This is the floor of a toy robot's domed crown. Datum: head axis, y backwards, z from the floor, mm.

Below: the head's open top at z 96.9. The head is two shells that meet at y -3: the crown slides into the rear one from the front, and the front one then shuts it in. Its side lips have edges 33.9 to 34.5 from the centre plane, its rear lip an edge at y 32; undersides z 95.4 to 95.6. The crown must hold there against a 70 N pull, without screws from outside.

Round it: a trim ring, bore radius 39.3, whose flange lies at z 102.5 and has a 1.5 mm tooth at the back.

Above: four dome bosses end at z 102.5, radius 30.5, on the diagonals; 2 × 6 screws from below. Speaker: 36 across, at y -4, its 2.5 thick rim topping out at z 112.5; on it a 2 mm gasket, squeezed by 0.6 under a collar of the dome that ends at z 113.9. Microphone sleeve: 8 across, at (-22.2, 11.1), base z 106.5. Key board: underside z 103, y 23, screws at x ±8. The record key's flange, x ±13 and 5 wide at its ends, must stop at z 109.1 under 70 N.

Six wires go down through it. 100,000 a year.

Everything in the crown stands on this piece, so I mould it in ABS as one tray, drawn vertically: a 1.5 mm floor with an upturned rim of 39.15 mm radius that centres the ring. A notch in the rim takes the ring's tooth.

Four hooks hang below. The two at the sides are 16 mm wide and take most of a pull. Their flats reach 0.8 to 1.4 mm under the lips, which is little, so the pull test must prove them. Windows in the floor let the mould's core form the toes without slides. With square corners the two rear windows would run 0.3 mm under the rim, which would lock the core in, so the outer corners of all four hooks' windows are rounded to a 1.2 mm radius. The rear ones then stay 0.08 mm inside the rim's face.

A round cup holds the speaker, with six ribs as its ledge. A tower with a pocket takes the microphone's sleeve, and four 6.8 mm tubes meet the dome's bosses. Two ribs end at z 109.1 to stop the key. They are about 1.2 mm thick at the top and meet 5 mm of flange, so 70 N on one alone is about 11 MPa. Holes pass the wires, and a clip underneath gathers them.

The part in CadQuery (millimetres):

```python
"""Deck. Floor of the dome."""

import math
import cadquery as cq

WALL = 1.5
PLAY = 0.1
LEAD = 0.4
PILOT_D, CLEAR_D, BOSS_D, WELL_D, TUBE_D = 1.6, 2.3, 4, 4.4, 6.8
FIN = 1.3
ROOT_R = 0.7  # where walls meet
HEAD_TOP = 96.9
HEAD_SEAM = -3
LIP_X, LIP_Y = 34, 32  # lips that the deck hooks under
KEY_SCREW_X = 8
KEY_BOARD_Z = 103
KEY_PADS = (-4.5, -4.8)
CLIP_AT, CLIP_ROOM = (8, 5.6), (3.4, 2.2)
RING_Z = 97
DOME_SEAT = 104
DECK_R = 39.15
DOME_SCREW_R = 30.5
KEY_Y = 23
KEY_SEAT = 111.6
KEY_TRAVEL = 1
KEY_STOP_X = 12.2
SPEAKER_D = 36
SPEAKER_RIM = 2.5
SPEAKER_Y = -4
SPEAKER_TOP = 112.5
SPEAKER_TAGS = 12.5
GASKET_T = 2
GASKET_SQUEEZE = 0.6
MIC_AT = (-22.2, 11.1)
MIC_SEAT = 106.5
SLEEVE_D = 8
SLEEVE_H = 5
SIDE_HOOK, REAR_HOOK_X = 8, 14
SIDE_TOE, REAR_TOE = 2, 1.4  # how far the hooks' toes reach
RING_KEY_W, RING_KEY_H, RING_KEY_DRAFT = 1.5, 1.5, 10


def rect(x0, x1, y0, y1):
    return cq.Workplane().moveTo((x0 + x1) / 2, (y0 + y1) / 2).rect(x1 - x0, y1 - y0)


def raised(outline, z0, z1, draft=1):
    """An outline (x, y) at z0, drawn along z to z1 and narrowing by the draft."""
    solid = outline.extrude(abs(z1 - z0), taper=draft)
    return (solid if z1 > z0 else solid.mirror("XY")).translate((0, 0, z0))


def turned(points):
    """An outline in the plane XZ, revolved."""
    return cq.Workplane("XZ").polyline(points).close().revolve(360, (0, 0, 0), (0, 1, 0))


def pillar(x, y, d, z0, z1, draft=1, lead=0):
    """A round of diameter d at its start, which widens towards its end by the draft (or narrows, if that is negative).
    Its start may have a lead-in: positive for the funnel of a hole, negative for the chamfer of a peg."""
    way, slope = math.copysign(1, z1 - z0), math.tan(math.radians(draft))
    start = [(d / 2, z0)]
    if lead:
        start = [(d / 2 + lead, z0), (d / 2 + abs(lead) * slope, z0 + way * abs(lead))]
    far = d / 2 + abs(z1 - z0) * slope
    return turned([(0, z0), *start, (far, z1), (0, z1)]).translate((x, y, 0))


def at(place, body):
    return cq.Workplane(obj=body.val().moved(place))


def ring_key(grow=0):
    """A tooth under the ring's back, which stands in a notch of the deck's rim and keeps the ring from turning."""
    under, half = DOME_SEAT - WALL, RING_KEY_W / 2 + grow
    return raised(rect(-half, half, DECK_R - 2.3 - grow, DECK_R + 0.8), under, under - RING_KEY_H - 3 * grow, RING_KEY_DRAFT)


def dome_screws():
    return [(DOME_SCREW_R * math.cos(a), DOME_SCREW_R * math.sin(a)) for a in (math.radians(45 + 90 * k) for k in range(4))]


def hook_places():
    """Each hook's frame (x outwards from the lip's edge), its half width and its toe's reach."""
    sides = [
        (cq.Location((0, 0, 0), (0, 0, 1), turn) * cq.Location((LIP_X - 0.3, 0, 0)), SIDE_HOOK, SIDE_TOE)
        for turn in (0, 180)
    ]
    rears = [
        (cq.Location((x, LIP_Y - PLAY, 0), (0, 0, 1), 90), 2, REAR_TOE)
        for x in (REAR_HOOK_X, -REAR_HOOK_X)
    ]
    return sides + rears


def clip_place():
    """The wires' clip hangs by its front, and opens to the back."""
    return cq.Location((*CLIP_AT, 0), (0, 0, 1), -90)


def hook_window(reach, half):
    """Its outer corners are round, so that the rim doesn't overhang the core."""
    x, y, r = reach + 0.7, half + 0.5, 1.2
    return (
        cq.Workplane()
        .moveTo(-0.3, -y)
        .lineTo(x - r, -y)
        .tangentArcPoint((x, r - y), relative=False)
        .lineTo(x, y - r)
        .tangentArcPoint((x - r, y), relative=False)
        .lineTo(-0.3, y)
        .close()
    )


def hook_windows():
    """The core passes through them to form the toes of the hooks and of the wires' clip."""
    windows = [
        at(place, raised(hook_window(reach, half), RING_Z + WALL + 1, HEAD_TOP - WALL - 0.15 - LEAD, 4))
        for place, half, reach in hook_places()
    ]
    width, height = CLIP_ROOM
    clip = raised(rect(-width / 2 - 1.8, width / 2 + 0.2, -2.5, 2.5), RING_Z + WALL + 1, RING_Z - height, 4)
    return [*windows, at(clip_place(), clip)]


def gate_groove():
    """Clears the gate marks on the shells' upper edge."""
    return raised(rect(LIP_X + 1.3, LIP_X + 4.8, HEAD_SEAM - 2, 20), RING_Z - 0.5, RING_Z + 0.5)


floor, under, rim = RING_Z + WALL, DOME_SEAT - WALL, DECK_R
cup, ledge, brim = SPEAKER_D / 2 + PLAY, SPEAKER_TOP - SPEAKER_RIM, SPEAKER_TOP + GASKET_T - GASKET_SQUEEZE - 0.5
tower, stop, toe = MIC_SEAT + SLEEVE_H - 1, KEY_SEAT - WALL - KEY_TRAVEL, HEAD_TOP - WALL - 0.15

deck = turned([(0, RING_Z), (rim, RING_Z), (rim - 0.2, under - ROOT_R), (rim - 0.8, under), (rim - 1.6, under), (rim - 1.7, floor), (0, floor)])
# A flat keeps its own gate mark off the ring
deck = deck.cut(raised(rect(-10, 10, -rim - 1, 0.7 - rim), under + 1, RING_Z - 1, 1.5)).cut(gate_groove())
# Notch for the ring's key
deck = deck.cut(ring_key(PLAY))
# Speaker's cup, with six ribs as its ledge
deck = deck.union(
    turned([(cup - 0.2, floor), (cup + 1.55, floor), (cup + 1.3, brim), (cup + 0.05 + LEAD, brim), (cup + 0.05, brim - LEAD)])
    .translate((0, SPEAKER_Y, 0))
)
# Microphone's tower and the dome's screw tubes
deck = deck.union(pillar(*MIC_AT, SLEEVE_D + 2.6, tower, floor))
for x, y in dome_screws():
    deck = deck.union(pillar(x, y, TUBE_D, under, floor))
deck = deck.edges("%CIRCLE").filter(lambda edge: abs(edge.Center().z - floor) < 0.01).fillet(ROOT_R)
rib = raised(rect(cup - 2, cup + 0.6, -WALL / 2, WALL / 2), floor, ledge)
for k in range(6):
    deck = deck.union(rib.rotate((0, 0, 0), (0, 0, 1), 60 * k).translate((0, SPEAKER_Y, 0)))
# Key board's bosses, and two ribs that stop the key
bosses = [(x, KEY_Y) for x in (KEY_SCREW_X, -KEY_SCREW_X)]
for x, y in bosses:
    deck = deck.union(pillar(x, y, BOSS_D, KEY_BOARD_Z, floor))
for end, top in ((KEY_Y + 4.5, stop), (LIP_Y - 1.2, DOME_SEAT + 1)):
    rib = raised(rect(KEY_STOP_X - 0.8, KEY_STOP_X + 0.8, SPEAKER_Y + 15.2, end), floor, top)
    deck = deck.union(rib).union(rib.mirror("YZ"))
# Hooks with a lead-in, and a clip for the wires
width, height = CLIP_ROOM
for place, half, _ in hook_places():
    deck = deck.union(at(place, raised(rect(-WALL, 0.1, -half, half), RING_Z, toe - WALL)))
deck = deck.union(at(clip_place(), raised(rect(width / 2 - 0.2, width / 2 + WALL, -2, 2), RING_Z, RING_Z - height - FIN)))
for window in hook_windows():
    deck = deck.cut(window)
for place, half, reach in hook_places():
    for end, draft in ((toe - WALL, 1), (toe, 45)):
        deck = deck.union(at(place, raised(rect(-1, reach, -half + 0.2, half - 0.2), toe - LEAD, end, draft)))
deck = deck.union(at(clip_place(), raised(rect(-width / 2 - 1.2, width / 2 + 0.5, -1.9, 1.9), RING_Z - height, RING_Z - height - FIN)))
deck = deck.union(at(clip_place(), raised(rect(-width / 2 - 1.2, -width / 2, -1.9, 1.9), RING_Z - height, RING_Z - 0.8, 5)))
for x, y in bosses:
    deck = deck.cut(pillar(x, y, PILOT_D, KEY_BOARD_Z, RING_Z, 0, LEAD / 2))
deck = (
    deck.cut(pillar(*MIC_AT, SLEEVE_D + 0.1, tower, MIC_SEAT, -1, LEAD))
    .cut(pillar(*MIC_AT, 4, MIC_SEAT - WALL, MIC_SEAT, 3))
    .cut(pillar(*MIC_AT, SLEEVE_D - 0.3, MIC_SEAT - WALL, RING_Z))
)
for x, y in dome_screws():
    deck = deck.cut(pillar(x, y, WELL_D, under - WALL, RING_Z)).cut(pillar(x, y, CLEAR_D, RING_Z, under, 0))
# Ways for the wires; the speaker's also lets it breathe
deck = deck.cut(pillar(0, SPEAKER_Y + SPEAKER_TAGS, 7, RING_Z, floor, 3))
deck = deck.cut(pillar(KEY_PADS[0], KEY_Y + KEY_PADS[1], 4.4, RING_Z, floor, 3))

result = deck
```
